The sliding floor of a 1U cable drawer, 1,000 a year, has x from its centreline, y back from its front plate and z from the case's underside. It runs in channels (y 4 to 196 when shut) with side faces at x ±208.5, a lower lip at z 3 and an upper at z 31.5, travels 163.5 mm until 6 mm sleeves fixed at y 15, z 14 stop it, and carries two 168 mm spools on M4 posts (7.1 mm seats) at x ±105, y 97, with two trunks tied behind them at x -97.5 and 32.5. Behind the channels the case's floor runs on as an open shelf, which ends at y 278. The front plate bolts on with M3 at x ±60, z 23.5, a handle at x ±15, z 10.5, and 2.5 mm thick door arms at x ±200, z 11.5 and 23.5; cables leave over z 10 at x 79 to 185 each side, and 50 N may act 107 mm ahead of the plate.

Leverage decides the shape. Fully out, the 50 N acts 275 mm ahead of the channels' mouth. A tray that ended behind the spools, at y 195, would keep 27.5 mm engaged and need 500 N to hold its rear down. I run the walls and a tapering strip of floor on as tails to y 274: 106.5 mm engaged, about 130 N.

It is 1.5 mm 5052 aluminium, laser cut, folded and powder coated, 416 mm wide and 28 high, with 0.5 mm of play in the channels. Each wall has a slot 7 mm wide from y 11.5 to 181.5, whose rear end meets the sleeve at full travel.

In front, the rim reaches z 28 at the middle, for handle and plate, and drops to z 10 where cables pass. Each arm bolts to two tabs, one folded from the floor and one from the wall, so both carry its moment. The rear rim has 8 mm windows under a 4 mm bar for the trunks' ties.

CAD program (FreeCAD, mm):

```python
"""Tray. Each arm is screwed to two tabs, one above the other: the floor's and the wall's. Walls and floor run on behind the rear rim as tails."""

import math

import FreeCAD as App
import Part
from FreeCAD import Vector

SIDES = (-1, 1)
T = 1.5  # sheet; every inside bend radius is one thickness
BEND = 2 * T  # outside bend radius
RELIEF = 1  # flanges end this far short of a corner
CORNER = 1.5  # corners that hands or fibre meet
M3_CLEAR = 3.4
POST_D = 7.1
TRAY_X = 208
PLAY = 0.5
STOP_Y = 15
STOP_Z = 14
STOP_D = 6
SHELF_END = 278
RIM_X = 160
RIM_H = 11.5
TIES_X = (32.5, 97.5)
TIE_WINDOW = 8
TIE_BAR = 4
STROKE = 163.5
TRAY_Z, TRAY_L, TRAY_TOP, TRAY_RIM = 3, 195, 31, 10
TAIL_END, TAIL_TIP = SHELF_END - BEND - RELIEF, 12  # the tails keep over 100 in the runners with the drawer out
SLOT_W = STOP_D + 2 * PLAY
TAB_X, TAB_MID_X, TAB_SPLIT, TAB_TOP, TAB_HOLE = 188, 75, 16, 28, 3.8  # tabs of tray and arms
ARM_STUDS, MID_STUDS = [(s * 200, z) for s in SIDES for z in (11.5, 23.5)], [(s * 60, 23.5) for s in SIDES]
PULL_SPAN = 30
PULL_Z = 10.5
PULL_SCREWS = [(s * PULL_SPAN / 2, PULL_Z) for s in SIDES]
ARM_T = 2.5
TAB_Y = ARM_T + T
SPOOL_X = 105
SPOOL_Y = 97

X, Y, Z = Vector(1, 0, 0), Vector(0, 1, 0), Vector(0, 0, 1)


def span(x0, x1, y0, y1, z0, z1):
    """A box between its faces."""
    return Part.makeBox(x1 - x0, y1 - y0, z1 - z0, Vector(x0, y0, z0))


def plate(points, direction):
    """A closed outline, extruded."""
    return Part.Face(Part.makePolygon(points + points[:1])).extrude(direction)


def fillet(shape, radius, axis, chosen):
    """Rounds the edges along `axis` whose centres are chosen."""
    edges = [
        e for e in shape.Edges
        if abs(e.tangentAt(e.FirstParameter).dot(axis)) > 0.999 and chosen(e.CenterOfMass)
    ]
    return shape.makeFillet(radius, edges)


def bend(at, first, second, length, t=T):
    """A quarter bend about the axis through `at`, from one direction round to the second, extruded along their cross product."""
    mid = t * math.sqrt(0.5)

    def point(u, v):
        return at + first * u + second * v

    profile = Part.Wire([
        Part.LineSegment(point(t, 0), point(2 * t, 0)).toShape(),
        Part.Arc(point(2 * t, 0), point(2 * mid, 2 * mid), point(0, 2 * t)).toShape(),
        Part.LineSegment(point(0, 2 * t), point(0, t)).toShape(),
        Part.Arc(point(0, t), point(mid, mid), point(t, 0)).toShape(),
    ])
    return Part.Face(profile).extrude(first.cross(second) * length)


def holes(points, diameter, y):
    """Holes at x and z through the sheet whose rear face is at y."""
    return [Part.makeCylinder(diameter / 2, T, Vector(x, y, z), -Y) for x, z in points]


def rear_rim(y, z):
    """Half a rim that ends at y, folded up from a floor at z. The trunk's ties pass through the windows in its bend"""
    strip = span(0, RIM_X, y - BEND - RELIEF, y - BEND, z, z + T)
    flange = fillet(
        span(0, RIM_X, y - T, y, z + BEND, z + RIM_H),
        BEND, Y, lambda c: c.x > RIM_X - 0.1 and c.z > z + RIM_H - 0.1,
    )
    windows = [
        span(
            x - TIE_WINDOW / 2, x + TIE_WINDOW / 2,
            y - BEND - RELIEF, y + BEND + RELIEF,
            z, z + RIM_H - TIE_BAR,
        )
        for x in TIES_X
    ]
    return bend(Vector(0, y - BEND, z + BEND), -Z, Y, RIM_X).multiFuse([strip, flange]).cut(windows)


flat_x, flat_z, root = TRAY_X - BEND, TRAY_Z + BEND, ARM_T + BEND
tab_x, rim_x, start, end = flat_x - RELIEF, TAB_X - 2 * RELIEF, root + RELIEF, TRAY_L - BEND - RELIEF
tail_x, slot = RIM_X + 2 * RELIEF, (STOP_Y - SLOT_W / 2, STOP_Y + STROKE + STOP_D / 2)

floor = plate(
    [Vector(x, y, TRAY_Z) for x, y in [
        (0, BEND), (rim_x, BEND), (rim_x, start),
        (TAB_X, start), (TAB_X, root), (tab_x, root), (tab_x, start), (flat_x, start),
        (flat_x, TAIL_END), (flat_x - TAIL_TIP, TAIL_END), (tail_x, TRAY_L), (tail_x, end),  # takes the side load
        (0, end),
    ]],
    Z * T,
)
floor = fillet(floor, 2 * BEND, Z, lambda c: tail_x - 1 < c.x < flat_x - 1 and c.y > TRAY_L - 1)
floor = floor.cut(Part.makeCylinder(POST_D / 2, T, Vector(SPOOL_X, SPOOL_Y, TRAY_Z)))

wall_x, slot_r = TRAY_X - T, SLOT_W / 2
a = Vector(wall_x, slot[0] + slot_r, STOP_Z - slot_r)
b = Vector(wall_x, slot[1] - slot_r, STOP_Z - slot_r)
c = Vector(wall_x, slot[1] - slot_r, STOP_Z + slot_r)
d = Vector(wall_x, slot[0] + slot_r, STOP_Z + slot_r)
stop_slot = Part.Face(Part.Wire([
    Part.LineSegment(a, b).toShape(),
    Part.Arc(b, Vector(wall_x, slot[1], STOP_Z), c).toShape(),
    Part.LineSegment(c, d).toShape(),
    Part.Arc(d, Vector(wall_x, slot[0], STOP_Z), a).toShape(),
])).extrude(X * T)
wall = fillet(
    span(wall_x, TRAY_X, start, TAIL_END, flat_z, TRAY_TOP),
    BEND, X, lambda c: c.z > TRAY_TOP - 0.1,
).cut(stop_slot)
wall_root = span(wall_x, TRAY_X, root, start, TAB_SPLIT, TAB_TOP)

wall_tab = fillet(
    span(TAB_X, flat_x, TAB_Y - T, TAB_Y, TAB_SPLIT, TAB_TOP),
    CORNER, Y, lambda c: c.x < TAB_X + 0.1,
)
floor_tab = fillet(
    span(TAB_X, tab_x, TAB_Y - T, TAB_Y, flat_z, TAB_SPLIT - RELIEF),
    CORNER, Y, lambda c: c.z > TAB_SPLIT - RELIEF - 0.1,
)

rim = plate(  # low behind the cable slots, high at the handle
    [Vector(x, 0, z) for x, z in [
        (0, flat_z), (rim_x, flat_z), (rim_x, TRAY_RIM),
        (TAB_MID_X, TRAY_RIM), (TAB_MID_X, TAB_TOP), (0, TAB_TOP),
    ]],
    Y * T,
)
rim = fillet(rim, CORNER, Y, lambda c: c.x > 0.1 and c.z > flat_z + 0.1)

half = floor.multiFuse([
    bend(Vector(flat_x, start, flat_z), X, -Z, TAIL_END - start),
    wall,
    wall_root,
    bend(Vector(flat_x, root, TAB_SPLIT), -Y, X, TAB_TOP - TAB_SPLIT),
    bend(Vector(TAB_X, root, flat_z), -Y, -Z, tab_x - TAB_X),
    wall_tab,
    floor_tab,
    rear_rim(TRAY_L, TRAY_Z),
    bend(Vector(0, BEND, flat_z), -Y, -Z, rim_x),
    rim,
])
tray = (
    half.fuse(half.mirror(Vector(0, 0, 0), X))
    .cut(holes(ARM_STUDS, TAB_HOLE, TAB_Y) + holes(MID_STUDS + PULL_SCREWS, M3_CLEAR, T))
    .removeSplitter()
)

result = tray
Part.show(result)
```
